Between a robot's elbow and its wrist runs a straight hollow link, which must keep the axes at its two ends parallel and let a 3 mm bundle of wires through. Taking the elbow-side collar's face as zero, the wrist-side collar faces it at 246 mm; both collars are 76 mm across, and from each a 71.4 mm plug reaches 20 mm inward, to be bonded, with a radial M3 thread 10 mm from the collar. A sudden stop bends the elbow end with up to 250 N m, and 3,000 links are needed a year, as light as is sensible.

Bending decides the form, so the metal belongs at the outside: a drawn 6061-T6 tube of 76 mm with 2.5 mm wall, flush with both collars.

Only the ends are turned. Each gets a 71.5 mm seat, 21 mm deep, which leaves 0.05 mm all round for the adhesive and 1 mm beyond the plug. The wall there is 2.25 mm, the weakest section: 250,000 / 9,340 = 27 MPa. Even tripled beside a screw hole, that is about 80 MPa, well under the alloy's yield of some 240 MPa.

The two countersunk M3 holes lie on one line, 10 mm from each end, and are drilled in one jig. The screws then set the angle between the plugs while the adhesive is wet, and carry the earth connection across the bond.

CAD program (CadQuery, mm):

```python
"""Forearm tube."""

import cadquery as cq

FOREARM = 392.25
CLEARANCE = {2: 2.4, 3: 3.4, 4: 4.5, 5: 5.5, 6: 6.6, 8: 9}
SINK = 0.25  # the screws' heads lie this far under the tube's skin
SMALL_PORT_X = 55.2
TUBE_D, TUBE_WALL, TUBE_SEAT, TUBE_LAP = 76, 2.5, 71.5, 20  # wall, seat and bonded lap
ELBOW_FLARE = 4
WRIST_FLARE = 2
TUBE_SCREW_Z = 10
ELBOW_X = 85  # from the elbow's axis to the face that the elbow-side end piece bears on
FORE_LENGTH = FOREARM - ELBOW_X - ELBOW_FLARE - SMALL_PORT_X - WRIST_FLARE


def countersink(screw):
    return 2.24 * screw + 2 * SINK


length = FORE_LENGTH
outer_r, seat_r, bore_r = TUBE_D / 2, TUBE_SEAT / 2, TUBE_D / 2 - TUBE_WALL
lap, hole = TUBE_LAP + 1, CLEARANCE[3]
chamfer = 0.3

tube = (
    cq.Workplane("XZ")
    .polyline([
        (seat_r + chamfer, 0),
        (outer_r, 0),
        (outer_r, length),
        (seat_r + chamfer, length),
        (seat_r, length - chamfer),
        (seat_r, length - lap),
        (bore_r, length - lap - 1),
        (bore_r, lap + 1),
        (seat_r, lap),
        (seat_r, chamfer),
    ])
    .close()
    .revolve(360, (0, 0, 0), (0, 1, 0))
)

result = (
    tube.copyWorkplane(cq.Workplane("YZ", origin=(outer_r, 0, 0)))
    .pushPoints([(0, TUBE_SCREW_Z), (0, length - TUBE_SCREW_Z)])
    .cskHole(hole, countersink(3), 90, depth=5)
)
```
